This pin carries the end of a foot rail on a crank disc that turns at 60 rpm. Measure outward from the disc's face. The disc has a slot 16.16 mm wide and 2.5 mm deep and, in its floor, a locating hole 11 mm across and 3 mm deep over an M8 thread. Two 15 mm bearings and their 4 mm spacer fill 1.4 to 19.4 mm, with a 1 mm shim at each end. From 20.4 to 26.75 mm sits a cover's carrier, whose 15.2 mm hole has flats 12.2 mm apart, square to the slot. An M8 screw with a washer comes in from outside. The rail's load is 215 N at mid-bearing, with 11 N m of tilt. The yearly number is 600.

Three things have to be located: the pin in the disc, the bearings on the pin, and the cover at a fixed angle. One turned piece of zinc-plated C45 does all three, with two pairs of milled flats.

A 10.97 mm pilot fits the locating hole and takes the side load. Above it a 19 mm foot, 16 mm across its flats, stops the pin from turning. The flats have 0.08 mm a side, so that they don't fight the pilot. The foot rises 0.4 mm out of the slot, as a shoulder for the first shim.

The journal is 14.99 mm, with an 8.2 mm bore for the screw. Tilt and side load make about 13.5 N m at the shoulder, or 45 MPa. The outer end has flats 12 mm apart for the carrier. It stops 1 mm below the carrier's face, so the screw clamps the whole stack and not the pin's end.

The model, in CadQuery:

```python
"""Crank pin, about z, which points outward. The disc's face lies at z = 112, and its slot runs along x."""

import cadquery as cq

T6 = 6.35
PIN_BEARING = (15, 28, 7, 19.2, 19.7)  # 6902
DISC_OUT = 112
PIN_SLOT, PIN_PILOT, PIN_FOOT_D, PIN_FLATS = (16, 2.5), (11, 3), 19, 12  # across and deep in the disc; the crank pin's foot and its outer flats
LINK_GAP = 1.4
PIN_SHIM = 1
LINK_SHOULDER = 4


PIN_FLOOR, HUB_FROM, HUB_LEN = DISC_OUT - PIN_SLOT[1], DISC_OUT + LINK_GAP, 2 * PIN_BEARING[2] + LINK_SHOULDER
PIN_SHOULDER = HUB_FROM - PIN_SHIM
CARRIER_X = HUB_FROM + HUB_LEN + PIN_SHIM
PIN_FLATS_FROM = CARRIER_X - PIN_SHIM
PIN_END = CARRIER_X + T6 - 1


def crank_pin_blank():
    r, pilot, foot, low = PIN_BEARING[0] / 2 - 0.005, PIN_PILOT[0] / 2 - 0.015, PIN_FOOT_D / 2, PIN_FLOOR - PIN_PILOT[1] + 0.4
    return (
        cq.Workplane("XZ")
        .polyline([
            (4.1, low), (pilot - 0.3, low), (pilot, low + 0.3), (pilot, PIN_FLOOR), (foot, PIN_FLOOR), (foot, PIN_SHOULDER),
            (r, PIN_SHOULDER), (r, PIN_END - 0.4), (r - 0.4, PIN_END), (4.1, PIN_END),
        ])
        .close()
        .revolve(360, (0, 0), (0, 1))
    )


foot_sides = (
    cq.Workplane("XY", origin=(0, 0, PIN_FLOOR))
    .rarray(1, PIN_SLOT[0] + PIN_FOOT_D, 1, 2)
    .rect(2 * PIN_FOOT_D, PIN_FOOT_D)
    .extrude(PIN_SHOULDER - PIN_FLOOR)
)
outer_flats = (
    cq.Workplane("XY", origin=(0, 0, PIN_FLATS_FROM))
    .rarray(PIN_FLATS + PIN_FOOT_D, 1, 2, 1)
    .rect(PIN_FOOT_D, 2 * PIN_FOOT_D)
    .extrude(PIN_END - PIN_FLATS_FROM)
)

result = crank_pin_blank().cut(foot_sides).cut(outer_flats)
```
